- Last link of a robot arm, between its sixth drive and the tool flange.
- Datum: the drive's shoulder face, z = 0; the tool flange seats at z = 44.
- The drive has a 75 mm spigot, 9 mm long, with sixteen radial M3 threads at z = 4.2, the first at 11.25°, and a 3 mm pin at 0°. A flush 88 mm cover ring, 1.5 mm thick, hides the screws.
- Tool flange: 66 mm pilot, 3 mm long; four M4 screws on a 74 mm circle at 45°; 3 mm dowel on that circle at 28°.
- A translucent ring, 83 mm inside and 8 mm high, lies under the flange, lit from within.
- Camera foot at 270°: 24 mm wide, seated 42 mm from the axis up to z = 34; M4 screws at ±7, z = 29; 3 mm dowels at ±8.5, z = 16; leads at z = 20.5.
- At z = 22: M10 × 1 sockets at 0 and 180°, M12 × 1 button at 90°.
- Leads coil inside, 64 mm across.
- 54 N m at peak; 800 a year.

Most of this part is round and concentric, so I turn it from 6061-T6 and then mill and drill the sides. The coiled leads need 64 mm, and the flange's pilot fits a 66 mm bore. With an 88 mm outside that leaves an 11 mm wall, thick enough for the flange screws to run lengthwise in it and for the sockets to screw straight in.

When 54 N m bends the joint across a diagonal, one flange screw sees 54,000 / (2 × 37) = 730 N, which is light work for M4.

The top 8 mm steps down to 83 mm for the translucent ring. That leaves 8.5 mm of wall round the flange screws, 2 mm inside their threads and 2.5 mm outside, which is still enough. Four windows, 24 mm wide, let the light out; the metal left between them holds the screws and the dowel. At the drive's end a skirt 5 mm thick has sixteen countersunk holes and a slot for the pin.

A milled flat seats the camera's foot, with two dowels to keep its aim. The sockets and the button get round spot faces, so that their seals lie flat on a curved wall.

CAD program (CadQuery, mm):

```python
"""End module body."""

from math import cos, radians, sin
import cadquery as cq

PITCH = {2: 0.4, 2.5: 0.45, 3: 0.5, 4: 0.7, 5: 0.8, 6: 1, 10: 1.5}
CLEARANCE = {2: 2.4, 2.5: 2.9, 3: 3.4, 4: 4.5, 5: 5.5, 6: 6.6, 10: 11}  # ISO 273, medium
SUNK_HEAD = 2.24  # ISO 10642, times the thread
SLIP = 0.02  # a side: spigots and bonded seats
PRESS = 0.01  # a side
LEAD_IN = 0.5
RING_WALL = 1.5
HEAD_SUNK = 0.3


class DOWEL:  # clocks the tool flange and the camera
    d, depth = 3, 4


class SMALL_SEAM_PIN:
    d = 3


class WRIST_SEAM:
    r, width, spigot = 44, 9, 37.5
    screw, count = 3, 16
    pin = SMALL_SEAM_PIN


class END:
    r, bore, length = 44, 33, 44
    glow, glow_r, window = 8, 41.5, 24
    screw_circle, camera_flat = 37, 42
    port_z, port_flat, socket = 22, 42.5, 10
    button, dowel_turn = 12, 28


class CAMERA:
    foot, foot_screws, dowels = 34, 29, (8.5, 16)
    lead_z, lead_way = 20.5, 10
    end_screws = 7


def polar(r, angle):
    return r * cos(radians(angle)), r * sin(radians(angle))


def facing(at, out):
    """The mouth of a hole, or the seat of a screw: z points out of the metal."""
    return cq.Workplane(cq.Plane(at, None, out))


def steps(count, half=False):
    return [360 * (k + 0.5 * half) / count for k in range(count)]


def thread_depths(d, engaged):
    """Depth of the thread and of the drilled hole, for a screw that goes in so far."""
    return round(engaged + 1.6 * PITCH[d], 1), round(engaged + 3.6 * PITCH[d], 1)


def tapped(holes, d, engaged):
    thread, drilled = thread_depths(d, engaged)
    return holes.cboreHole(d - PITCH[d], d, thread, drilled)


def reamed(holes, d, depth):
    return holes.cboreHole(d - 0.2, d, depth, depth + 0.6)


def countersunk(holes, d, depth, sunk=HEAD_SUNK):
    return holes.cskHole(CLEARANCE[d], SUNK_HEAD * d + 2 * sunk, 90, depth)


def slot_size(seam):
    """Width and depth of the skirt's slot for the seam pin."""
    return seam.pin.d + 2 * SLIP, seam.width / 2 + seam.pin.d / 2


def end_section():
    seam, step = WRIST_SEAM, END.length - END.glow
    return [(seam.spigot + LEAD_IN, 0), (seam.r - RING_WALL, 0), (seam.r - RING_WALL, seam.width), (END.r, seam.width), (END.r, step), (END.glow_r, step), (END.glow_r, END.length),
            (END.bore + LEAD_IN, END.length), (END.bore, END.length - LEAD_IN), (END.bore, seam.width + 0.5), (seam.spigot, seam.width + 0.5), (seam.spigot, LEAD_IN)]


def end_ports():
    """The 8-pin socket, the 5-pin socket and the hand-guiding button."""
    return [facing((*polar(END.port_flat, a), END.port_z), (*polar(1, a), 0)) for a in (0, 180, 90)]


UP = (True, True, False)

body = cq.Workplane("XZ").polyline(end_section()).close().revolve(360, (0, 0, 0), (0, 1, 0))
body = body.cut(cq.Workplane(origin=(WRIST_SEAM.r - 5, 0, 0)).box(12, *slot_size(WRIST_SEAM), centered=UP))

for a in steps(WRIST_SEAM.count, half=True):
    hole = facing((*polar(WRIST_SEAM.r - RING_WALL, a), WRIST_SEAM.width / 2 - HEAD_SUNK), (*polar(1, a), 0))
    body = countersunk(body.copyWorkplane(hole), WRIST_SEAM.screw, WRIST_SEAM.r - WRIST_SEAM.spigot)

# the lamps shine through these windows
windows = cq.Workplane(origin=(0, 0, END.length - END.glow + 0.5))
body = body.cut(windows.box(2 * END.r, END.window, END.glow - 0.5, centered=UP, combine=False))
body = body.cut(windows.box(END.window, 2 * END.r, END.glow - 0.5, centered=UP, combine=False))

flange = cq.Workplane(origin=(0, 0, END.length))
flange_screws = [polar(END.screw_circle, a) for a in steps(4, half=True)]
body = tapped(body.copyWorkplane(flange).pushPoints(flange_screws), 4, 6.5)

body = body.cut(
    cq.Workplane(origin=(0, -END.camera_flat - 5, WRIST_SEAM.width))
    .box(END.r, 10, CAMERA.foot + 0.5 - WRIST_SEAM.width, centered=UP)
)
camera_seat = cq.Workplane("XZ", origin=(0, -END.camera_flat, 0))
camera_foot_screws = [(side * CAMERA.end_screws, CAMERA.foot_screws) for side in (-1, 1)]
body = body.copyWorkplane(camera_seat).pushPoints(camera_foot_screws).hole(4, END.camera_flat - END.bore + 2)

flange_dowel = polar(END.screw_circle, END.dowel_turn)
camera_dowels = [(side * CAMERA.dowels[0], CAMERA.dowels[1]) for side in (-1, 1)]
body = reamed(body.copyWorkplane(flange).pushPoints([flange_dowel]), DOWEL.d - 2 * PRESS, DOWEL.depth)
body = reamed(body.copyWorkplane(camera_seat).pushPoints(camera_dowels), DOWEL.d - 2 * PRESS, DOWEL.depth)

body = (
    body.copyWorkplane(camera_seat)
    .pushPoints([(0, CAMERA.lead_z)])
    .hole(CAMERA.lead_way, END.camera_flat - END.bore + 1)
)

for port, d in zip(end_ports(), (END.socket, END.socket, END.button)):
    body = body.cut(port.circle(d / 2 + 2.5).extrude(3))
    body = body.copyWorkplane(port).hole(d, END.port_flat - END.bore + 1)

result = body
```
